- Holds 6 kg of petrol in a catapult-launched drone, and stays in the closed pod for life.
- Datum: on the floor it stands on, on the centreline, in the plane of a 6 mm plywood frame that straddles it.
- The frame's two legs have their inner edges 100 each side of the centreline. They alone must hold the tank lengthwise: 530 N rearward at launch, 660 N forward when the parachute opens.
- A deck lies 108 above the floor. Other frames stand 345 ahead and 159 behind; the front one needs 50 free for hoses.
- Two straps 25 wide rise from floor slots at 111 each side, 231 ahead and 69 behind.
- A 24 mm expanding stopper carries hoses and level sensor, and is reached from the front.
- The plastic may swell by about 3 in petrol.
- 60 a year.

Six kilograms of petrol is about 8.2 l. A body of 224 × 440 × 100 with 3 mm walls holds about 8.5 l and leaves 8 under the deck for swelling. HDPE stands petrol, and rotational moulding makes a seamless hollow body at 60 a year with a modest tool.

Straps can't be trusted with 660 N lengthwise, so the frame's legs stand in a groove in each side. The grooves are 8 wide for the 6 mm legs, so the tank has 1 each way. They are 16 deep, which leaves 4 between leg and groove floor, more than the swelling.

Shrinkage would clamp the wall onto the tool there, so the grooves have 1° of draft and edges rounded by 6. Outer edges have a radius of 22. Under each strap the body is sunk by 3, so the straps can't wander. The stopper's hole is in the middle of the front wall.

CAD program (CadQuery, mm):

```python
"""Tank. The origin is its middle, 50 above the floor and 71 ahead of the spar frame's middle plane; y runs aft. SPAR_Y, TANK_Y and TANK_STRAPS are stations along the drone."""

import cadquery as cq

THICK = 6
SPAR_Y = 728
TANK, TANK_Y, TANK_R, TANK_WALL, TANK_STRAPS, TANK_BEAD, STOPPER_D = (224, 440, 100), 660, 22, 3, (500, 800), 3, 24
WAIST_X, WAIST_W, WAIST_R, WAIST_EDGE, WAIST_DRAFT = 96, 8, 3, 6, 1  # the spar frame stands in a groove in each side of the tank, and holds it at launch and under the opening parachute
STRAP = (25, 1.5)


def rounded(w, h, r):
    return cq.Sketch().rect(w, h).vertices().fillet(r)


def tank_body(inward=0.0):
    """The tank with a bead for each strap and two grooves for the spar frame, about its middle."""
    w, long, h = (s - 2 * inward for s in TANK)
    ramp, flat, r = 2 * TANK_BEAD, STRAP[0] / 2 + 2 + inward / 4, TANK_R - inward
    body = cq.Workplane().box(w, long, h).edges().fillet(r)
    for y in TANK_STRAPS:
        gap = cq.Workplane(origin=(0, y - TANK_Y, 0)).box(2 * w, 2 * (flat + ramp), 2 * h)
        sections = [
            rounded(w - 2 * deep, h - 2 * deep, r - deep).moved(cq.Location((0, 0, along)))
            for along, deep in ((-flat - ramp, 0), (-flat, TANK_BEAD), (flat, TANK_BEAD), (flat + ramp, 0))
        ]
        bead = cq.Workplane("XZ", origin=(0, y - TANK_Y, 0)).placeSketch(*sections).loft(ruled=True)
        body = body.cut(gap).union(bead)

    waist_x, waist_y = WAIST_X - inward + TANK_R, SPAR_Y + THICK / 2 - TANK_Y
    grooves = (
        cq.Workplane()
        .pushPoints([(-waist_x, waist_y), (waist_x, waist_y)])
        .placeSketch(rounded(2 * TANK_R, WAIST_W + 2 * inward, WAIST_R + inward))
        .extrude(h, taper=-WAIST_DRAFT)
        .mirror("XY", union=True)
    )

    def on_rim(edge):
        """The grooves' edges in the tank's skin, without those inside the grooves."""
        c = edge.Center()
        return abs(c.y - waist_y) < 10 and abs(c.z) > 1 and (abs(c.x) > 102 or abs(c.z) > 30)

    return body.cut(grooves).edges().filter(on_rim).fillet(WAIST_EDGE - inward)


stopper_hole = cq.Workplane("XZ").circle(STOPPER_D / 2).extrude(TANK[1])  # the stopper's hole, through the front wall only

result = tank_body().cut(tank_body(TANK_WALL)).cut(stopper_hole)
```
